The box across a mower's rear houses its electrics and carries the fuel tank in front. Datum: top of the cover's inner face, mid-width; x across, y up the face, z rearward.

- It spans 872 mm between two side plates and leans 10° forward under a level roof.
- A removable cover lies on z = 0, its 3 mm foam strip pressed to 2. M6 screws: x ±110, ±330; y −17, −333.
- Two batteries, 222 × 171 × 106 mm and 11.5 kg each, are held by M6 rods through the floor at x ±226.5, z −48, adjustable 4 mm either way.
- Front wall (x, y): M5 studs (±282, −147/−293), (−170, −37/−133), (135, −47/−113), (205/270, −44/−116), (−275, −50/−110); M3 posts (0/±80, −37/−127); M6 tank screws (±315, −40/−120); M40 glands (±390, −32/−106).
- Rain and dust; water must drain.

Because the side plates can close the ends, one sheet does the rest: roof, front wall, floor and two lips, in 2 mm DC01 with four bends. It is laser-cut, and the lips are bent first.

The front wall's inside lies 130 mm from the cover, which leaves 20 mm between the 106 mm batteries and the lips. Along the leaning face the box is 350 mm high. The lips are 28 mm deep and lie 2 mm in front of the cover, the pressed thickness of the foam. Their eight 8.7 mm holes take clinch nuts, since 2 mm of sheet is too thin for an M6 thread.

The rod holes in the floor are slots, 8 mm between centres. The floor slopes down toward the front wall, so two 8 mm drains stand at that edge, at z −123.5. At z −114 they would end 12 mm short of the wall, and water would stay along it, up to 2 mm deep. Here they end 0.5 mm short of the bend, and only about 0.1 mm stays. They are drilled after bending, which would pull holes so near out of round. All wall holes are cut in the flat blank.

CAD program (CadQuery, mm):

```python
"""Rear box. Top, bulkhead and floor in one sheet, with two lips for the cover."""

import math
import cadquery as cq

RIGHT, LEFT = -1, 1
SIDES = {RIGHT: "right", LEFT: "left"}

PLATE = 4  # side plates and beams
SHEET = 2  # hood, rear box and cover
BODY_Y = 440
INNER_Y = BODY_Y - PLATE
LEAN = 10  # the rear box leans forward
SLANT = math.tan(math.radians(LEAN))
BOX_D, BOX_H, BOX_LIP = 132, 350, 28
COVER_RIM = 17
LIP_SCREWS = [(x, y) for x in (-330, -110, 110, 330) for y in (-COVER_RIM, COVER_RIM - BOX_H)]
BAR_Z = -48
BAR_ROD_X = 225.5
ROD_PLAY = (3, 5)
BOARD_AT = (0, -82)
BOARD_HOLES = (80, 90)
UNITS = {"Motor driver": ((100, 130, 38), 146, [(282, -220), (-282, -220)]), "Regulator": ((120, 80, 45), 96, [(-170, -85)]),
         "Contactor": ((60, 50, 38), 66, [(135, -80)]), "Fuse box": ((44, 56, 26), 72, [(205, -80)]), "Main fuse": ((30, 56, 24), 72, [(270, -80)]),
         "Receiver": ((30, 44, 14), 60, [(-275, -80)])}
GLAND_X = 390
GLAND_Y = (-32, -106)
GLAND_HOLE = 40.3
DRAINS = [(s * 300, -123.5) for s in SIDES]  # at the floor's lowest edge, just clear of the bend; drilled after bending
TANK_FEET = [(s * 315, y) for s in SIDES for y in (-40, -120)]


def unit_studs(name):
    return [(x, y + s * UNITS[name][1] / 2) for x, y in UNITS[name][2] for s in SIDES]


def board_posts():
    return [(BOARD_AT[0] + a * BOARD_HOLES[0], BOARD_AT[1] + b * BOARD_HOLES[1] / 2) for a in (-1, 0, 1) for b in SIDES]


def rod_slots():
    """For the battery rods, about their row."""
    return (
        cq.Workplane("XZ", origin=(0, -BOX_H, BAR_Z))
        .pushPoints([(s * (BAR_ROD_X + (ROD_PLAY[1] - ROD_PLAY[0]) / 2), 0) for s in SIDES])
        .slot2D(sum(ROD_PLAY) + 6.6, 6.6)
        .extrude(-SHEET)
    )


# the bent sheet, with inner bend radius SHEET
shell = (
    cq.Workplane("YZ")
    .polyline([(-BOX_H, -SHEET), (-BOX_H, -BOX_D), (BOX_D * SLANT, -BOX_D), (SHEET * SLANT, -SHEET)])
    .close()
    .extrude(INNER_Y, both=True)
    .edges("|X")
    .fillet(2 * SHEET)
    .faces("|X")
    .shell(-SHEET)
)

# the opening between the lips
shell = shell.cut(
    cq.Workplane("XY", origin=(0, -BOX_H / 2, -SHEET)).rect(2 * INNER_Y, BOX_H - 2 * BOX_LIP).extrude(-SHEET)
)

for d, places in ((5, [p for name in UNITS for p in unit_studs(name)]), (4.2, board_posts()), (7, TANK_FEET),
                  (GLAND_HOLE, [(s * GLAND_X, y) for s in SIDES for y in GLAND_Y])):
    shell = shell.cut(cq.Workplane("XY", origin=(0, 0, -BOX_D)).pushPoints(places).circle(d / 2).extrude(SHEET))

shell = shell.cut(cq.Workplane("XY", origin=(0, 0, -SHEET)).pushPoints(LIP_SCREWS).circle(8.7 / 2).extrude(-SHEET))
shell = shell.cut(rod_slots())
shell = shell.cut(cq.Workplane("XZ", origin=(0, -BOX_H, 0)).pushPoints(DRAINS).circle(8 / 2).extrude(-SHEET))

result = shell
```
